A pump motor stands in a sealed plastic pod, under a lid with pool water flowing over it. The piece between motor and lid must hold the motor and lead about 4.5 W of its heat into the lid.

From the motor's axis:
- Motor: face 42.2 mm across; pilot 17.5 mm, 4.5 mm high, which must reach through into a seat in the lid; two M4 threads, 29 mm apart.
- Lid: ABS, 3 mm thick; flat underside to radius 38.5; bosses for 2.9 mm screws at radius 28, at 0, 120 and 240 degrees, driven from the motor's side.
- The piece lies flat against both faces, with nothing standing up on the lid's side.
- Peak motor torque: 0.21 N m, both ways.
- Dry air inside the pod. 50,000 a year.

The bottleneck is the lid: 3 mm of ABS at about 0.18 W/m K. Through the motor's face alone, some 1,160 mm², 4.5 W would need about 65 K. A disc of 36 mm radius spreads the heat over 3,830 mm² and brings that to 4.5 × 0.003 / (0.18 × 0.00383) = 20 K. So the piece is aluminium, as wide as the lid's flat allows with a little room, and bedded on thermal paste.

The motor's screws go in from the lid's side, so they are countersunk. The cone is 2.35 mm deep, which would cut through a 2 mm sheet; I take 3 mm.

A 17.6 mm hole lets the pilot through to centre itself in the lid. Three 3.4 mm holes take the lid's screws, which clear the can. At peak torque each carries 0.21 / (3 × 0.028) = 2.5 N. The disc is blanked and pierced in one die; only the two countersunk holes are drilled.

CAD program (FreeCAD, mm):

```python
"""Motor mount."""

import math
import FreeCAD as App
import Part
from FreeCAD import Vector

MOTOR_PILOT = (17.5, 4.5)
MOTOR_HOLES = 29
MOUNT_R = 36
MOUNT_T = 3
MOUNT_SCREWS = [(28 * math.cos(math.radians(a)), 28 * math.sin(math.radians(a))) for a in (0, 120, 240)]
MOTOR_SCREWS, COUNTERSINK = [(way * MOTOR_HOLES / 2, 0) for way in (1, -1)], (4.5, 9.2)  # hole and rim, for ISO 10642 M4
MOUNT_HOLE = 3.4


def make_motor_mount():
    """An aluminium disc on the face of a 755-size motor. Bedded on thermal paste, it spreads the motor's heat over the lid, which the pump's flow washes"""
    mount = Part.makeCylinder(MOUNT_R, MOUNT_T)
    mount = mount.cut(Part.makeCylinder(MOTOR_PILOT[0] / 2 + 0.05, MOUNT_T + 2, Vector(0, 0, -1)))
    for x, y in MOUNT_SCREWS:
        mount = mount.cut(Part.makeCylinder(MOUNT_HOLE / 2, MOUNT_T + 2, Vector(x, y, -1)))
    rim = COUNTERSINK[1] / 2
    for x, y in MOTOR_SCREWS:
        mount = mount.cut(Part.makeCylinder(COUNTERSINK[0] / 2, MOUNT_T + 2, Vector(x, y, -1)))
        # 90 degree countersink: as deep as its radius
        mount = mount.cut(Part.makeCone(0, rim, rim, Vector(x, y, MOUNT_T - rim)))
    return mount


result = make_motor_mount()
Part.show(result)
```
